Two of these members run from left to right under a freight drone; each ties a pair of splayed legs together and carries half of the plate from which the freight hangs. From the member's middle, the legs' axes cross its own at ±299.6 mm; they are 25 mm tubes leaning 20° from the vertical. The end joints hold it with 6 mm pegs from front and rear at ±266.5 mm, the plate's clamps sit at ±70 mm and that of a light sensor strip at -214 mm; joints and clamps will be bored to suit anything round up to 25 mm. In the worst case, with all 20 kg on one hook at full lift, each clamp pulls down with 208 N, and a hard landing pulls the member lengthwise with about 250 N. It works outdoors, and 600 are needed a year.

This is a beam with two main loads, and a round tube suits clamps that must sit anywhere along it. I take 7075-T6 tube, 22 mm outside with a 1 mm wall, sawn and drilled, then anodised, since this alloy corrodes outdoors when bare.

The bending moment is 208 N x 230 mm = 48 N m. With a section modulus of 331 mm³ that gives 144 MPa, well below the alloy's yield of about 500 MPa. At level hover, still with all 20 kg on one hook, the tube sags about 4 mm.

The length is 561 mm, so each end stops 19 mm from the leg's axis. The leaning leg takes up 17 mm there at the tube's upper edge, which leaves just under 2 mm free.

A 6 mm hole goes straight through, 14 mm from each end, for the joints' pegs. Bending is small there, so the holes do not weaken the beam where it works. Both holes are drilled in one jig, since their distance sets the legs' distance.

The model, in build123d:

```python
"""Cross tube. It runs along z from one end, so its middle is at z = CROSS_L / 2; y points from front to rear."""

import math
from build123d import *

CROSS_D = 22
GEAR_WALL = 1
LEG_SPLAY = 20
SKID_X = 360
SLEEVE_D = 38
CROSS_Z, CROSS_GAP = 185, 19
PEG_D = 6
PEG_FROM_END = 14
UP = (0, 0, 1)
BASE = (Align.CENTER, Align.CENTER, Align.MIN)
SKID_Z = SLEEVE_D / 2


def facing(at, way):
    """A place whose z points along way."""
    return Location(Plane(at, z_dir=way))


def leg_x(z):
    return SKID_X - (z - SKID_Z) * math.tan(math.radians(LEG_SPLAY))


def drill(points, way, d, depth):
    """Round holes in the part being built."""
    with Locations(*[facing(p, way) for p in points]):
        Cylinder(d / 2, depth, align=BASE, mode=Mode.SUBTRACT)


def ring(bore, outside, length):
    with BuildPart() as part:
        Cylinder(outside / 2, length, align=BASE)
        drill([(0, 0, 0)], UP, bore, length)
    return part.part


def gear_tube(d, length):
    return ring(d - 2 * GEAR_WALL, d, length)


CROSS_L = round(2 * (leg_x(CROSS_Z) - CROSS_GAP))

with BuildPart() as part:
    add(gear_tube(CROSS_D, CROSS_L))
    drill([(0, -CROSS_D / 2, z) for z in (PEG_FROM_END, CROSS_L - PEG_FROM_END)], (0, 1, 0), PEG_D, CROSS_D)

result = part.part
```
